On the left leg of a hip exoskeleton, one member carries the drive's push from a hinge beside the hip to a pad in front of the thigh. Positions are from the middle of the hip axis, leg hanging plumb.

- Upper end: 223 mm out, 63 down. A plug of 14.2 mm diameter enters 20 mm, straight from above.
- Lower end: 91 ahead, 322 down, 133.7 out. A like plug enters 15 mm, horizontally from the wearer's side.
- A 3 mm pin crosses each plug: 12 mm from the upper end, side to side, and 8.8 mm from the lower end, fore and aft.
- It passes outside and in front of a thigh of 148 mm diameter, whose middle is 122 out and 10 behind the hip axis.
- Pad forces: 37 N fore and aft, 26 N sideways, 5 mm below the lower end.
- Lightest practical. 20 a year; the route may change after trials.

The pad's forces bend the upper end with 9.8 and 6.9 N m, together 12 N m, and the pad's offset toward the thigh adds twist. A round tube handles bending from any side and torsion alike. In 6061, 16 × 0.8 mm has a section modulus of 138 mm³, so bending gives about 87 MPa. Its 14.4 mm bore leaves 0.1 mm round the plugs for epoxy.

Bending needs no mould, so a changed route costs only a new bending set-up. Three bends of one 48 mm radius, three diameters, use a single former: about 4°, 42° and 77°. The tube stays beside the thigh down to about 220 mm, then swings forward and inward.

The ends stay straight for 27 mm and 23 mm, longer than the plugs, so no plug meets a bend. After bending the tube is aged to T6, and the 3.1 mm pin holes are drilled in a jig that holds both ends in place.

CAD program (build123d, mm):

```python
"""Left strut."""

import math
from functools import cache
from build123d import *

HIP_Y = 222.5                   # front face of the flexion drive's output bearing, from the middle of the body
PIVOT_AHEAD, PIVOT_DROP = 91, 322
THIGH_Y = 122                   # middle of the thigh from the middle of the body
LEFT = -1
PLATE_Z = 3.5
ARM_T = 3
KNUCKLE_T = 12
ARM_TOP = PLATE_Z + ARM_T
HINGE_Z = ARM_TOP - KNUCKLE_T / 2
STRUT_TOP = 63
STRUT_D = 16
STRUT_WALL = 0.8
CROSS_PIN_HOLE = 3.1
STRUT_Y = HIP_Y + HINGE_Z
GUIDE_MID = 10.5
TIP_Y = THIGH_Y + GUIDE_MID
CUP_T = 1.2
STRUT_PIN = 12
TIP_PIN = 10
STRUT_PATH = ([(0, -STRUT_Y, -STRUT_TOP), (0, -STRUT_Y, -92), (-9, -STRUT_Y, -237), (-PIVOT_AHEAD, -195, -PIVOT_DROP), (-PIVOT_AHEAD, -TIP_Y - CUP_T, -PIVOT_DROP)],
              (48, 48, 48), (-1, 0, 0))


def bends(path):
    """The ways and lengths of a bent tube's straights, and the angles between them."""
    points = [Vector(point) for point in path[0]]
    ways = [(b - a).normalized() for a, b in zip(points, points[1:])]
    angles = [a.get_angle(b) for a, b in zip(ways, ways[1:])]
    reach = [0, *(radius * math.tan(math.radians(angle / 2)) for radius, angle in zip(path[1], angles)), 0]
    return ways, [(b - a).length - reach[k] - reach[k + 1] for k, (a, b) in enumerate(zip(points, points[1:]))], angles


def along(path, way_along, twist=0):
    """The plane square to a tube so far along it: x across it, and y toward the wearer on the left side."""
    ways, straights, angles = bends(path)
    point, way, across = Vector(path[0][0]), ways[0], Vector(path[2])
    for straight, angle, radius, after in zip(straights, angles, path[1], ways[1:]):
        if way_along <= straight:
            break
        point, way_along = point + way * straight, way_along - straight
        turn, axis = min(angle, math.degrees(way_along / radius)), Axis((0, 0, 0), way.cross(after))
        arm = way.cross(axis.direction) * radius
        point, way_along = point - arm + arm.rotate(axis, turn), way_along - radius * math.radians(turn)
        way, across = way.rotate(axis, turn), across.rotate(axis, turn)
    return Plane(point + way * way_along, x_dir=across.rotate(Axis((0, 0, 0), way), twist), z_dir=way)


def bent_tube(path, d, wall):
    with BuildPart() as tube:
        with BuildLine() as middle:
            _, straights, angles = bends(path)
            done = 0
            for straight, arc in zip(straights, [*(radius * math.radians(angle) for radius, angle in zip(path[1], angles)), 0]):
                points = [along(path, done + more).origin for more in (0, straight, straight + arc / 2, straight + arc)]
                Line(*points[:2])
                if arc:
                    ThreePointArc(*points[1:])
                done += straight + arc
        with BuildSketch(along(path, 0)):
            Circle(d / 2)
            Circle(d / 2 - wall, mode=Mode.SUBTRACT)
        sweep(path=middle.wire())
    return tube.part


def tip_plane(side):
    """The face of the pad's fitting, 1.2 beyond the tube's lower end: x upward, z toward the pad."""
    return Plane((-PIVOT_AHEAD, side * TIP_Y, -PIVOT_DROP), x_dir=(0, 0, 1), z_dir=(0, -side, 0))


STRUT_PIN_PLANE = along(STRUT_PATH, STRUT_PIN) * Plane.XZ.location
TIP_PIN_PLACE = Pos(0, 0, -TIP_PIN) * Rot(90, 0, 0)


@cache
def make_left_strut():
    with BuildPart() as strut:
        add(bent_tube(STRUT_PATH, STRUT_D, STRUT_WALL))
        with Locations(STRUT_PIN_PLANE, tip_plane(LEFT) * TIP_PIN_PLACE):
            Hole(CROSS_PIN_HOLE / 2, STRUT_D)
    return strut.part


result = make_left_strut()
```
